This shell forms the middle of a steering servo's 30.5 x 16 mm case, 9.2 to 19.7 mm above the base, and positions everything between two covers. Lengthwise from the case's middle, with heights from the base, it holds: at +7.8, a 12 x 10 mm flatted motor, front face at 16.4, with a 4 mm boss and a 2.9 mm pinion reaching 18.4; at −7.7, a 9.5 mm square potentiometer, seating face at 14.7, with a 3 mm bush, a 2 mm shaft pointing up and a screw lug; at +1.0, a 1.2 mm gear pin with its foot at 14.3; at +8.2, a 1 mm pin with its foot at 19.3. An 11.85 mm wheel drops over the first pin to 17.45. An 11.95 mm wheel follows over the second, from 18.7 to 20.6; it is hollow beneath, 6 mm wide up to 19.3, narrowing to 5 mm at 19.8, and 2.9 mm wide round the pin up to 21.6. The output gear's 4 mm bore turns round the potentiometer's shaft from 19.2 to 22 and pushes sideways with up to 90 N. Four 1.4 mm screws pass the corners. Five wires leave through a soft grommet, which this shell's lower edge squeezes at the potentiometer's end. We need 200,000 a year, assembled without glue.

Every axis should come from one part, so a 0.8 mm deck crosses the shell and carries them all. It is injection moulded in nylon, cored from both ends.

The output gear runs on a hollow 3.94 mm journal, whose tower is braced to three walls. At its root, 90 N on a 1.75 mm lever gives 90 × 1.75 / 5.2 = 30 MPa, which nylon takes in a knock.

The 1 mm pin stands almost over the motor's axis, so a bridge carries it above the pinion. The bridge is cut away toward the 11.85 mm wheel, which can then drop straight down. Both pins are 0.02 mm tight in seats 3.1 and 2.2 mm deep.

Five ribs, 0.04 mm tight, grip the motor without glue. Five more stand on three sides of the potentiometer with 0.1 mm of play, because its bush does the centring. Lips at both seams locate the covers, and two tall posts guide the upper one onto the pins.

CAD program (CadQuery, mm):

```python
"""Middle case."""

from math import radians, sqrt, tan
import cadquery as cq

CASE_L, CASE_W, CASE_R = 30.5, 16, 1.2
LOWER_SEAM_Z = 9.2
UPPER_SEAM_Z = 19.7
DRAFT = 0.6
SHUT_OFF_DRAFT = 3
WALL, FLOOR = 1.3, 1
LEAD_IN, FUNNEL_H, INSIDE_R = 0.3, 0.8, 0.4
LIP_T, LIP_H, LIP_PLAY = 0.6, 0.8, 0.1  # lap joint at both seams
RIB_T = 1.1
SEAT_PLAY = 0.1  # a side, round the potentiometer's body
GUIDE_X, GUIDE, GUIDE_Z, GUIDE_PLAY = 4.6, (1.4, 1.15), 24.3, 0.05  # two posts lead the lid down onto the pins
SCREW_X, SCREW_Y = 13.55, 6.3
SCREW_CLEAR_D = 1.8
POST_R = 1.65
MOTOR_D, MOTOR_AF, MOTOR_L, MOTOR_REAR_Z = 12, 10, 15, 1.4
MOTOR_BOSS_D = 4
MOTOR_RIB_Z, MOTOR_RIB_PITCH, MOTOR_GRIP = 10.5, 4, 0.04  # the ribs are so much tight
PILOT_PLAY = 0.02  # on the front bosses of motor and potentiometer
CENTRES_1, FACE_1, PINION_TIP_1_D, WHEEL_TIP_1_D = 6.8, 0.8, 2.9, 11.85
CENTRES_2, WHEEL_TIP_2_D = 7.2, 11.95
CENTRES_4 = 8.7
OUTPUT_X = -7.7
PIN_A_X = OUTPUT_X + CENTRES_4
PIN_B_X = PIN_A_X + CENTRES_2
MOTOR_X = PIN_A_X + CENTRES_1
GEAR_ROOM, FACE_ROOM = 0.2, 0.25  # from tooth tips and from wheel faces to the case
END_PLAY = 0.2  # in all on each shaft
WHEEL_GAP = 0.45  # between wheels that overlap; end play and rocking leave 0.1 of it
PIN_A_D = 1.2
PIN_A_L = 14.8
PIN_B_D = 1
PIN_B_L = 9.8
PIN_TOP_Z = 29.1
PIN_GRIP = 0.02
SEAT_A_D, SEAT_B_D, PIN_LEAD_IN = 3, 2.4, 0.2
DECK_T = 0.8
UNDER_DECK_Z = MOTOR_REAR_Z + MOTOR_L
DECK_Z = UNDER_DECK_Z + DECK_T
GEAR_1_Z = DECK_Z + FACE_ROOM
GEAR_2_Z = GEAR_1_Z + FACE_1 + WHEEL_GAP
GEAR_2_CUP_H = 2.9
BRIDGE_D, BRIDGE_Z, BRIDGE_CHAMFER = 5.4, (18.7, 19.45), 0.5  # carries pin B over the motor pinion
BRIDGE_ROOM = 0.15  # the first gear goes straight down past the bridge and its post
OUTPUT_FOOT_Z = 19.2
LOWER_BORE_D = 4
JOURNAL_PLAY = 0.06
JOURNAL_LEAD_IN = 0.12
TOWER_D, TOWER_BORE_D, TOWER_Z, BRACE_T = 4.6, 2.3, 21.9, 1.5
FLANGED_L = 6
POT_PILOT_D = 1.6
PILOT_ROOM = 0.8  # under the screw's tip
POT_W = 9.5
POT_H = 5
POT_Z = 14.7
POT_BUSH_D, POT_BUSH_H = 3, 1.2  # centres it under the tower
POT_RIB_Z, POT_RIB_PITCH = 10.7, 5
POT_REAR_Z = POT_Z - POT_H
POT_SCREW_X, POT_SCREW_Y, POT_BOSS_D, POT_LUG_T = -0.8, 2.6, 4.2, 0.5
UP = (True, True, False)

inner_x, inner_y = CASE_L / 2 - WALL, CASE_W / 2 - WALL
wall_x, wall_y = inner_x + WALL / 2, inner_y + WALL / 2  # middle of the walls, where ribs and braces end


def level(z, x=0, y=0):
    return cq.Workplane("XY", origin=(x, y, z))


def lean(height, angle=DRAFT):
    return height * tan(radians(angle))


def cone(x, y, z, bottom_r, top_r, height):
    return cq.Solid.makeCone(bottom_r, top_r, height, cq.Vector(x, y, z))


def rounded(length, width, r):
    return cq.Sketch().rect(length, width).vertices().fillet(r)


def room_outline(z, inset):
    """The inside of the walls, less the four corner posts."""
    x, y, r = inner_x - inset, inner_y - inset, POST_R + inset
    post_x, post_y = SCREW_X - r, SCREW_Y - r
    mid_x, mid_y = SCREW_X - r * sqrt(0.5), SCREW_Y - r * sqrt(0.5)
    return (
        level(z)
        .moveTo(-post_x, -y)
        .lineTo(post_x, -y)
        .lineTo(post_x, -SCREW_Y)
        .threePointArc((mid_x, -mid_y), (SCREW_X, -post_y))
        .lineTo(x, -post_y)
        .lineTo(x, post_y)
        .lineTo(SCREW_X, post_y)
        .threePointArc((mid_x, mid_y), (post_x, SCREW_Y))
        .lineTo(post_x, y)
        .lineTo(-post_x, y)
        .lineTo(-post_x, SCREW_Y)
        .threePointArc((-mid_x, mid_y), (-SCREW_X, post_y))
        .lineTo(-x, post_y)
        .lineTo(-x, -post_y)
        .lineTo(-SCREW_X, -post_y)
        .threePointArc((-mid_x, -mid_y), (-post_x, -SCREW_Y))
        .close()
        .val()
    )


def room(mouth, end):
    """The inside of a shell between its walls and corner posts, narrowing from its mouth by the draft."""
    outlines = [room_outline(mouth, 0), room_outline(end, lean(abs(end - mouth)))]
    return cq.Workplane(obj=cq.Solid.makeLoft(outlines, True))


def lips(z, height, ends):
    """The locating lips between the corner posts, along both sides and at the given ends."""
    post_r = POST_R + 4 * LIP_PLAY
    sides = level(z).rarray(1, 2 * inner_y + LIP_T, 1, 2).rect(2 * (SCREW_X - post_r), LIP_T).extrude(height)
    across = (
        level(z)
        .pushPoints([(end * (inner_x + LIP_T / 2), 0) for end in ends])
        .rect(LIP_T, 2 * (SCREW_Y - post_r))
        .extrude(height)
    )
    return sides.union(across)


def ribs(centres, length, width, end):
    """Ribs from the deck down to their end, narrowing by the draft."""
    rib = (
        cq.Workplane("XY")
        .rect(length, width)
        .extrude(UNDER_DECK_Z - end, taper=DRAFT)
        .rotate((0, 0, 0), (1, 0, 0), 180)
        .val()
    )
    return level(UNDER_DECK_Z).pushPoints(centres).eachpoint(lambda loc: rib.moved(loc), True)


def funnel(x, z, length, width):
    """Lead-in at the ends of the ribs round a seat."""
    more = 3 * LEAD_IN
    return (
        level(z, x)
        .placeSketch(
            rounded(length + more, width + more, length / 4),
            rounded(length, width, length / 4).moved(cq.Location(cq.Vector(0, 0, FUNNEL_H))),
        )
        .loft(ruled=True)
    )


pot_half, motor_half = POT_W / 2 + SEAT_PLAY, MOTOR_AF / 2 - MOTOR_GRIP
partition_x = MOTOR_X - motor_half - RIB_T / 2

case = (
    level(LOWER_SEAM_Z)
    .placeSketch(rounded(CASE_L, CASE_W, CASE_R))
    .extrude(UPPER_SEAM_Z - LOWER_SEAM_Z, taper=DRAFT)
    .cut(room(LOWER_SEAM_Z, UNDER_DECK_Z).faces(">Z").edges().fillet(INSIDE_R))
    .cut(room(UPPER_SEAM_Z, DECK_Z))
    .union(lips(UPPER_SEAM_Z, LIP_H, (-1, 1)))
    .union(lips(LOWER_SEAM_Z, -LIP_H, (1,)))
)
case = (
    case.edges("<Z or >Z")
    .filter(lambda e: max(abs(e.Center().x) - inner_x, abs(e.Center().y) - inner_y) > LIP_T - LIP_PLAY / 2)
    .chamfer(LEAD_IN)
)
case = case.cut(
    level(LOWER_SEAM_Z)
    .rarray(2 * SCREW_X, 2 * SCREW_Y, 2, 2)
    .circle(SCREW_CLEAR_D / 2)
    .extrude(UPPER_SEAM_Z - LOWER_SEAM_Z, taper=DRAFT)
)

# The end wall and its lip make room for the second wheel
case = case.cut(level(DECK_Z, PIN_B_X).circle(WHEEL_TIP_2_D / 2 + GEAR_ROOM).extrude(UPPER_SEAM_Z - DECK_Z))
case = case.cut(level(UPPER_SEAM_Z, inner_x).box(2 * WALL, CASE_W / 3, LIP_H, centered=UP))

# Guide posts on the side walls, which enter the lid before the pins do
case = case.union(
    level(DECK_Z, GUIDE_X)
    .rarray(1, 2 * inner_y - GUIDE[1], 1, 2)
    .box(GUIDE[0], GUIDE[1] + 2 * GUIDE_PLAY, UPPER_SEAM_Z + LIP_H - DECK_Z, centered=UP)
)
case = case.union(
    level(UPPER_SEAM_Z + LIP_H, GUIDE_X)
    .rarray(1, 2 * (inner_y - GUIDE_PLAY) - GUIDE[1], 1, 2)
    .rect(*GUIDE)
    .extrude(GUIDE_Z - UPPER_SEAM_Z - LIP_H, taper=DRAFT)
)
case = case.faces(">Z").edges().chamfer(LEAD_IN)

# Motor pocket: a partition and two ribs on the flats, one rib on each round side; their draft wedges the can tight
round_y, flat_x = MOTOR_D / 2 - MOTOR_GRIP, MOTOR_X + motor_half
side_y, end_x = (round_y + wall_y) / 2, (flat_x + wall_x) / 2
case = (
    case.union(ribs([(partition_x, 0)], RIB_T, 2 * wall_y, MOTOR_RIB_Z))
    .union(ribs([(MOTOR_X, -side_y), (MOTOR_X, side_y)], RIB_T, wall_y - round_y, MOTOR_RIB_Z))
    .union(
        ribs([(end_x, -MOTOR_RIB_PITCH / 2), (end_x, MOTOR_RIB_PITCH / 2)], wall_x - flat_x, RIB_T, MOTOR_RIB_Z)
    )
    .cut(funnel(MOTOR_X, MOTOR_RIB_Z, MOTOR_AF, MOTOR_D))
)

# Potentiometer seat: five ribs round its body, which run on under the tower, and the boss of its screw
rib_xs = (OUTPUT_X - POT_RIB_PITCH / 2, OUTPUT_X + POT_RIB_PITCH / 2)
side_y, pot_end_x = (pot_half + wall_y) / 2, OUTPUT_X - pot_half
case = (
    case.union(ribs([(x, y) for x in rib_xs for y in (-side_y, side_y)], RIB_T, wall_y - pot_half, POT_RIB_Z))
    .union(ribs([((pot_end_x - wall_x) / 2, 0)], pot_end_x + wall_x, RIB_T, POT_RIB_Z))
    .union(ribs([(OUTPUT_X, 0)], POT_RIB_PITCH, TOWER_D, POT_Z))
    .union(ribs([(x, 0) for x in rib_xs], RIB_T, 2 * wall_y, POT_Z))
    .union(ribs([(pot_half / 2 - wall_x, 0)], pot_half, RIB_T, POT_Z))
    .cut(funnel(OUTPUT_X, POT_RIB_Z, POT_W, POT_W))
)
boss_z = POT_REAR_Z + POT_LUG_T
boss_h = UNDER_DECK_Z - boss_z
pilot_h = FLANGED_L - POT_LUG_T + PILOT_ROOM
case = (
    case.union(cone(POT_SCREW_X, POT_SCREW_Y, boss_z, POT_BOSS_D / 2 - lean(boss_h), POT_BOSS_D / 2, boss_h))
    .union(
        ribs(
            [((POT_SCREW_X + partition_x) / 2, POT_SCREW_Y / 2 + RIB_T)],
            partition_x - POT_SCREW_X,
            POT_SCREW_Y,
            boss_z,
        )
    )
    .cut(
        cone(
            POT_SCREW_X,
            POT_SCREW_Y,
            boss_z,
            POT_PILOT_D / 2 + lean(pilot_h / 2),
            POT_PILOT_D / 2 - lean(pilot_h / 2),
            pilot_h,
        )
    )
)

# Tower: the output gear's lower journal and thrust face, hollow for the potentiometer's shaft and braced to three walls
shoulder_z = OUTPUT_FOOT_Z - END_PLAY - GEAR_ROOM
height = TOWER_Z - POT_Z
seat_r = (POT_BUSH_D + PILOT_PLAY) / 2
journal = (
    level(DECK_Z, OUTPUT_X)
    .circle((LOWER_BORE_D - JOURNAL_PLAY) / 2)
    .extrude(TOWER_Z - DECK_Z)
    .faces(">Z")
    .edges()
    .chamfer(PIN_LEAD_IN)
)
case = (
    case.union(level(DECK_Z, OUTPUT_X).box(BRACE_T, 2 * wall_y, shoulder_z - DECK_Z, centered=UP))
    .union(
        level(DECK_Z, (OUTPUT_X - wall_x) / 2).box(OUTPUT_X + wall_x, BRACE_T, shoulder_z - DECK_Z, centered=UP)
    )
    .union(level(DECK_Z, OUTPUT_X).circle(TOWER_D / 2).extrude(shoulder_z - DECK_Z))
    .union(journal)
    .cut(cone(OUTPUT_X, 0, POT_Z, TOWER_BORE_D / 2 + lean(height), TOWER_BORE_D / 2, height))
    .cut(level(POT_Z, OUTPUT_X).circle(seat_r).extrude(POT_BUSH_H + GEAR_ROOM))
    .cut(cone(OUTPUT_X, 0, POT_Z, seat_r + PIN_LEAD_IN, seat_r, PIN_LEAD_IN))
)

# Bridge over the motor pinion, open toward the first gear, with the post of pin B
seat_a_z, seat_b_z = GEAR_1_Z - END_PLAY / 3, GEAR_2_Z + GEAR_2_CUP_H - END_PLAY / 2
bridge = (
    level(DECK_Z, PIN_B_X)
    .circle(BRIDGE_D / 2)
    .extrude(BRIDGE_Z[1] - DECK_Z)
    .faces(">Z")
    .edges()
    .chamfer(BRIDGE_CHAMFER)
    .union(level(DECK_Z, PIN_B_X).circle(SEAT_B_D / 2).extrude(seat_b_z - DECK_Z))
    .cut(level(DECK_Z, PIN_A_X).circle(WHEEL_TIP_1_D / 2 + BRIDGE_ROOM).extrude(seat_b_z - DECK_Z))
)
case = case.union(bridge)

# Seat of the motor's front boss, and the pinion's room under the bridge
seat_r, room_r, height = (MOTOR_BOSS_D + PILOT_PLAY) / 2, PINION_TIP_1_D / 2 + LEAD_IN, BRIDGE_Z[0] - DECK_Z
case = (
    case.cut(level(UNDER_DECK_Z, MOTOR_X).circle(seat_r).extrude(DECK_T))
    .cut(cone(MOTOR_X, 0, UNDER_DECK_Z, seat_r + JOURNAL_LEAD_IN, seat_r, JOURNAL_LEAD_IN))
    .cut(cone(MOTOR_X, 0, DECK_Z, room_r, room_r - lean(height, SHUT_OFF_DRAFT), height))
)

# Tight seats of the two pins; their tops are the thrust faces of the first and second gear
foot_a_z, foot_b_z = PIN_TOP_Z - PIN_A_L, PIN_TOP_Z - PIN_B_L
height = seat_a_z - foot_a_z + FLOOR
case = case.union(cone(PIN_A_X, 0, seat_a_z - height, SEAT_A_D / 2 - lean(height), SEAT_A_D / 2, height))
for x, d, top, foot in ((PIN_A_X, PIN_A_D, seat_a_z, foot_a_z), (PIN_B_X, PIN_B_D, seat_b_z, foot_b_z)):
    bore_d = d - PIN_GRIP
    case = case.copyWorkplane(level(top, x)).cskHole(bore_d, bore_d + 2 * PIN_LEAD_IN, 90, top - foot)

result = case
```
